- An insulating seat for copper bars behind a motor's coil ends; later potted in epoxy.
- Datum: the tops of twelve plastic end caps, z rearward, shaft axis in the middle.
- End caps: their outer corners reach radius 59.3.
- Coil tails: 24 wires of 1.42 mm rise at radius 52, every 15° from 7.5°.
- A 3 mm sensor stem passes at radius 52, 330°.
- Bars and insulators: a stack 7.6 mm high, bores 83.4 mm, except the lowest ring's, 85.4. They need centring. The three bars above the lowest ring are open arcs of 150°, each with a coil tail through either end.
- Room: between a 76 mm potting mandrel and the frame's bore of 129.9 mm.
- Temperature: 145 °C at the hottest spot, for years. Inverter voltage on 480 V mains.
- 2,000 a year.

PBT would be cheaper but is good for only about 130 °C over years, so this is moulded in PPS with 40% glass.

A 2 mm disc lies on the end caps. A skirt 3 mm deep goes round their outer corners with about half a millimetre of play and centres it. Inside, a 2 mm collar rises 7.6 mm, the full height of the bars, and locates the 83.4 mm bores with 0.2 to 0.3 mm of play a side. The three open bars it stops only inward and sideways; the coil tails through their ends keep them from sliding outward. It has R1 at its root, which the lowest ring's larger bore clears. That leaves this ring 1.2 mm of play a side, so the six coil tails through it centre it, not the collar. The collar has 1° of draft and the skirt 2.5°.

The tail holes are 2.4 mm, so 24 hand-guided wires find them. Three holes for the sensor, 120° apart, let the disc go on in any of three positions. The gate sits on a flat sunk 0.6 mm into the rim, so its vestige stays inside the outline.

CAD program (build123d, mm):

```python
"""Bus carrier."""

import math
from build123d import *

TEETH = 12
CAP_DRAFT = 1
GATE_SUNK = 0.6
TAIL_R = 52
CARRIER_ID, CARRIER_OD, CARRIER_T, CARRIER_SKIRT, CARRIER_HOLE = 79, 123.6, 2, 3, 2.4
CARRIER_R, SKIRT_ROOT_R, CARRIER_RIM_R = CARRIER_T / 2, 0.5, 1.5
BUS_T = 1
LEAD_ANGLES = (30, 150, 270)
INSULATOR_T = 1.2
BUS_STEP = BUS_T + INSULATOR_T
BUS_H = len(LEAD_ANGLES) * BUS_STEP + BUS_T
TAIL_STEP = 180 / TEETH
SENSOR_D = 3
SENSOR_R = 52
SENSOR_ANGLE = 330


def rounded_outline(corners):
    """A flat outline from (x, y) or (x, y, radius) corners."""
    with BuildSketch() as flat:
        with BuildLine():
            Polyline(*[c[:2] for c in corners], close=True)
        make_face()
        for radius in {c[2] for c in corners if len(c) > 2}:
            fillet([flat.vertices().sort_by_distance((*c[:2], 0))[0] for c in corners if c[2:] == (radius,)], radius)
    return flat.sketch


def gate_flat(outside):
    """What the flat for a gate takes off a ring's rim, at +x."""
    with BuildPart() as flat:
        with Locations((outside / 2 - GATE_SUNK, 0)):
            Box(2 * GATE_SUNK, outside, outside, align=(Align.MIN, Align.CENTER, Align.CENTER))
    return flat.part


gated = True

inner, outer, t = CARRIER_ID / 2, CARRIER_OD / 2, CARRIER_T
lean = BUS_H * math.tan(math.radians(CAP_DRAFT))
with BuildPart() as carrier:
    # the collar centres the insulators and stops the open bars inward and sideways, the skirt goes round the end caps
    revolve(Plane.XZ * rounded_outline([(inner, 0, CARRIER_R + t), (outer - t, 0, SKIRT_ROOT_R), (outer - t + lean, -CARRIER_SKIRT), (outer - lean, -CARRIER_SKIRT),
                                        (outer, 0), (outer - lean, t, CARRIER_RIM_R), (inner + t, t, CARRIER_R), (inner + t - lean, t + BUS_H),
                                        (inner - lean, t + BUS_H)]), Axis.Z)
    if gated:
        add(gate_flat(CARRIER_OD), mode=Mode.SUBTRACT)
    with PolarLocations(TAIL_R, 2 * TEETH, TAIL_STEP / 2):
        Hole(CARRIER_HOLE / 2)
    with PolarLocations(SENSOR_R, len(LEAD_ANGLES), SENSOR_ANGLE):
        Hole(SENSOR_D / 2 + 0.2)

result = carrier.part
```
